Up to 95 L/min of oil returns to a hydraulic tank through a 40 mm hole in its front wall. This piece, welded inside around that hole, must lead the oil away from the pump's suction port, which is in the same wall, 115 mm lower and 115 mm to one side, and let it out slowly without stirring up froth. The hole's centre is 154 mm above the tank floor; the back wall is 784 mm away. The tank is stainless steel and holds mineral oil that must stay clean. One per tank, 60 a year.

A straight tube can do this without any moving or loose part, but the one drawn is too narrow to let the oil out slowly. I take stainless 304, 50 mm outside with a 2 mm wall: its 46 mm bore surrounds the 40 mm hole with room for a weld. At 480 mm long, it lets go of the oil well away from the suction port and still leaves 304 mm to the back wall.

The far end is open, and eight 12 mm holes in one row, 30 mm apart, face the floor, so their jets point away from the surface. They begin 240 mm from the front wall, so none feeds the suction port directly. End and holes together open about 2,570 mm², but the oil doesn't divide by area: with the end open, hardly any pressure is left to drive it through the holes. Most of the 95 L/min leaves by the end, at close to 1 m/s, against 1.3 m/s in the 40 mm hole. The holes slow it only a little. That misses the need: such a jet keeps its speed for about six diameters, some 280 mm, so it meets the back wall almost undiminished, and part of it climbs to the surface and can raise froth.

The tube must be wider. At 88.9 mm outside with a 2 mm wall and the same length, its end alone opens 5,660 mm² and lets the oil go at about 0.3 m/s, without any side holes. The stream from the 40 mm hole spreads to fill that bore within some 250 mm.

Sawn from tube, drilled in a jig, TIG welded in place and passivated with the tank.

CAD program (CadQuery, mm):

```python
"""Diffuser. Z runs from the inside of the tank's front wall towards the back wall; -Y is down."""

import cadquery as cq

DIFFUSER, DIFFUSER_HOLE = (50, 2, 480), 12  # outside, wall, length

d, wall, length = DIFFUSER

holes = (
    cq.Workplane("XZ")
    .pushPoints([(0, length - 30 * i) for i in range(1, 9)])
    .circle(DIFFUSER_HOLE / 2)
    .extrude(d)
)

result = (
    cq.Workplane("XY")
    .circle(d / 2)
    .circle(d / 2 - wall)
    .extrude(length)
    .cut(holes)
)
```
